In a welding robot's wrist, a bevel pinion runs on the wrist's swing axis. One housing must hold the pinion's bearings and also be the journal on which that side of the wrist swings.

Distances in mm, outward along the axis from the wrist's middle plane:
- Wrist: 64 bore, ending in a face at 55.5, with six M3 threads on a 71 circle. A 0.5 shim on the face sets the gears. The recess round it is 79 wide.
- Pinion: two bearings 15 × 28 × 7, starting at 50 and 65; a 15 × 28 × 7 lip seal, ending at 82. A pulley starts at 84.
- Swing bearing: 65 bore, 10 wide, starting at 65.5, tight on the journal.
- Grease inside must stay in.
- About 400 N across the journal.
- 600 needed yearly.

Three bearings share one axis here, so one turned piece of C45 steel carries them all. The swing bearing sits right round the outer pinion bearing, which keeps the wrist narrow.

The 78 mm flange, 5 thick, stands on the shim at 56. Behind it a pilot of 63.96 mm enters the wrist's bore, with a groove for a 1.5 mm O-ring that keeps the grease in. In front, the journal is ground to 65.02 mm, so the inner ring sits tight.

Inside, two 28 mm seats, bored 0.015 under size, are parted by a 24 mm land from 57 to 65. It sets the bearings' distance and clears their inner rings. The outer seat runs on to 82 and also takes the lip seal, 2 mm short of the pulley.

The six M3 heads just pass the journal and end 1.5 mm before the swing bearing. Blackening protects the steel and hardly changes the fits.

The model, in build123d:

```python
"""Pinion cartridge."""

import math
from typing import NamedTuple
from build123d import *

UP = Vector(0, 0, 1)
PITCH = {3: 0.5, 4: 0.7, 5: 0.8, 6: 1, 8: 1.25, 10: 1.5, 12: 1.75, 14: 2}  # ISO metric coarse
CLEARANCE = {3: 3.4, 4: 4.5, 5: 5.5, 6: 6.6, 8: 9, 10: 11, 12: 13.5, 14: 15.5}


def facing(way, at=(0, 0, 0)):
    """The plane at a point that looks along way."""
    return Plane(origin=at, x_dir=(0, 1, 0) if abs(Vector(way).X) > 0.9 else (1, 0, 0), z_dir=way)


def ring(pcd, count, z=0, start=0):
    """Points evenly round the z axis."""
    return [Vector(pcd / 2, 0, z).rotate(Axis.Z, start + 360 * k / count) for k in range(count)]


def seen(place, way):
    """A direction of a placed frame."""
    return (place * Pos(way)).position - place.position


class Holes(NamedTuple):
    """Holes that enter a face which looks along way. kind: "drilled", "tapped", "reamed" or "flat" (a counterbore, whose spots lie on its floor)."""
    way: Vector
    spots: list
    d: float
    depth: float
    kind: str = "drilled"
    through: bool = True
    fine: float = 0

    @property
    def pitch(self):
        return self.fine or PITCH.get(self.d, 0)

    def at(self, place):
        return self._replace(way=seen(place, self.way), spots=[(place * Pos(p)).position for p in self.spots])


class Screws(NamedTuple):
    """A set of screws: spots lie on the tapped face, the heads stand grip further along way."""
    d: int
    length: int
    way: Vector
    spots: list
    grip: float
    standard: str = "ISO4762"

    at = Holes.at

    def seats(self):
        return [Vector(p) + self.way * self.grip for p in self.spots]

    def tapped(self, through=0):
        return Holes(self.way, self.spots, self.d, through or self.length - self.grip + 1.6 * PITCH[self.d], "tapped", bool(through))

    def clear(self):
        return Holes(self.way, self.seats(), CLEARANCE[self.d], self.grip)

    def sunk(self, d, depth):
        return Holes(self.way, self.seats(), d, depth, "flat")


FIT = 0.04
GRIP = 0.03
K5 = 0.02
SQUEEZE = 0.2
SMALL_CORD = 1.5
FORK_BEARING = (65, 85, 10)
SHIM_T = 0.5  # pinion and wheel each stand on a shim, chosen from 0.3 to 0.8 to set the contact pattern and the backlash
PINION_BEARING = (15, 28, 7)
PINION_BEARINGS_Y = (50, 65)
CARTRIDGE_SEAT = 56
CARTRIDGE_PILOT = 64
CARTRIDGE_FLANGE = 78
CARTRIDGE_END = 82
CARTRIDGE_GROOVE = (CARTRIDGE_PILOT - 2 * (1 - SQUEEZE) * SMALL_CORD, 52.5, 54.5)  # for its O-ring: diameter, from, to
CARTRIDGE_SCREWS = Screws(3, 12, UP, ring(71, 6, CARTRIDGE_SEAT - SHIM_T, 30), 5 + SHIM_T)


def wrapped(circles):
    """The closed line that wraps circles (x, y, radius) anticlockwise; a negative radius is hollow, and 0 a corner."""
    runs = []
    for (xa, ya, ra), (xb, yb, rb) in zip(circles, circles[1:] + circles[:1]):
        heading = math.atan2(yb - ya, xb - xa) - math.asin(max(-1, min(1, (rb - ra) / math.hypot(xb - xa, yb - ya))))
        out = Vector(math.sin(heading), -math.cos(heading))
        runs.append((Vector(xa, ya) + out * ra, Vector(xb, yb) + out * rb, heading))
    edges = []
    for (_, _, r), (_, start, heading), (end, onward, _) in zip(circles, runs[-1:] + runs, runs):
        if r:
            edges.append(Edge.make_tangent_arc(start, Vector(math.cos(heading), math.sin(heading)), end))
        if (onward - end).length > 1e-5:
            edges.append(Edge.make_line(end, onward))
    return Wire(edges)


def outline(corners, plane=Plane.XY, inset=0):
    """A sketch through corners (x, y) or (x, y, radius), drawn in by inset."""
    if sum(a[0] * b[1] - b[0] * a[1] for a, b in zip(corners, corners[1:] + corners[:1])) < 0:
        corners = corners[::-1]
    circles = []
    for before, (x, y, *radius), after in zip(corners[-1:] + corners, corners, corners[1:] + corners[:1]):
        a, b = Vector(x - before[0], y - before[1]).normalized(), Vector(after[0] - x, after[1] - y).normalized()
        inward, side = Vector(-a.Y - b.Y, a.X + b.X) / (1 + a.dot(b)), math.copysign(1, a.cross(b).Z)
        r = side * max(radius[0] - side * inset, 1) if radius else 0
        centre = Vector(x, y) + inward * (inset + r)
        circles.append((centre.X, centre.Y, r))
    return plane * Face(wrapped(circles))


def spin(profile, place=Pos(), mode=Mode.ADD):
    """Revolves a profile of (radius, z) about the z axis of place."""
    revolve(place * outline(profile, Plane.XZ), Axis(place.position, seen(place, UP)), mode=mode)


def drill(*patterns):
    for holes in patterns:
        r, depth = holes.d / 2, holes.depth
        if holes.kind == "flat":
            profile = [(0, depth), (r, depth), (r, 0), (0, 0)]
        elif holes.through:
            profile = [(0, 1), (r, 1), (r, -depth - 0.5), (0, -depth - 0.5)]
        else:
            core, extra = {"tapped": (r - holes.pitch / 2, 2 * holes.pitch), "reamed": (r - 0.1, 1), "drilled": (r, 0)}[holes.kind]
            profile = [(0, 1), (r, 1), (r, -depth), *([(core, -depth), (core, -depth - extra)] if extra else []), (0, -depth - extra - 0.6 * core)]
        with Locations(*[facing(holes.way, p) for p in holes.spots]):
            add(Solid.revolve(outline(profile, Plane.XZ), 360, Axis.Z), mode=Mode.SUBTRACT)


def tube(bore_d, outer_d, start, end, lead=0):
    """The profile of a ring, with its outer edges chamfered by lead."""
    r = outer_d / 2
    rim = [(r - lead, start), (r, start + lead), (r, end - lead), (r - lead, end)] if lead else [(r, start), (r, end)]
    return [(bore_d / 2, start), *rim, (bore_d / 2, end)]


def broken(profile):
    """A profile of (radius, z) or (radius, z, chamfer), with its chamfers drawn."""
    points = []
    for before, (r, z, *lead), after in zip(profile[-1:] + profile, profile, profile[1:] + profile[:1]):
        points += [tuple(Vector(r, z) + (Vector(*end[:2]) - Vector(r, z)).normalized() * lead[0])[:2] for end in (before, after)] if lead else [(r, z)]
    return points


PINION_SEAT = PINION_BEARING[1] - GRIP / 2
CARTRIDGE_PROFILE = broken([(PINION_SEAT / 2, PINION_BEARINGS_Y[0], 0.3), ((CARTRIDGE_PILOT - FIT) / 2, PINION_BEARINGS_Y[0], 0.5), ((CARTRIDGE_PILOT - FIT) / 2, CARTRIDGE_SEAT), (CARTRIDGE_FLANGE / 2, CARTRIDGE_SEAT, 0.5),
                            (CARTRIDGE_FLANGE / 2, CARTRIDGE_SCREWS.seats()[0].Z, 0.5), ((FORK_BEARING[0] + K5) / 2, CARTRIDGE_SCREWS.seats()[0].Z), ((FORK_BEARING[0] + K5) / 2, CARTRIDGE_END, 1),
                            (PINION_SEAT / 2, CARTRIDGE_END, 0.5), (PINION_SEAT / 2, PINION_BEARINGS_Y[1]), (12, PINION_BEARINGS_Y[1]), (12, PINION_BEARINGS_Y[0] + PINION_BEARING[2]),
                            (PINION_SEAT / 2, PINION_BEARINGS_Y[0] + PINION_BEARING[2])])

with BuildPart() as cartridge:
    spin(CARTRIDGE_PROFILE)
    spin(tube(CARTRIDGE_GROOVE[0], CARTRIDGE_FLANGE, *CARTRIDGE_GROOVE[1:]), mode=Mode.SUBTRACT)
    drill(CARTRIDGE_SCREWS.clear())

result = cartridge.part
```
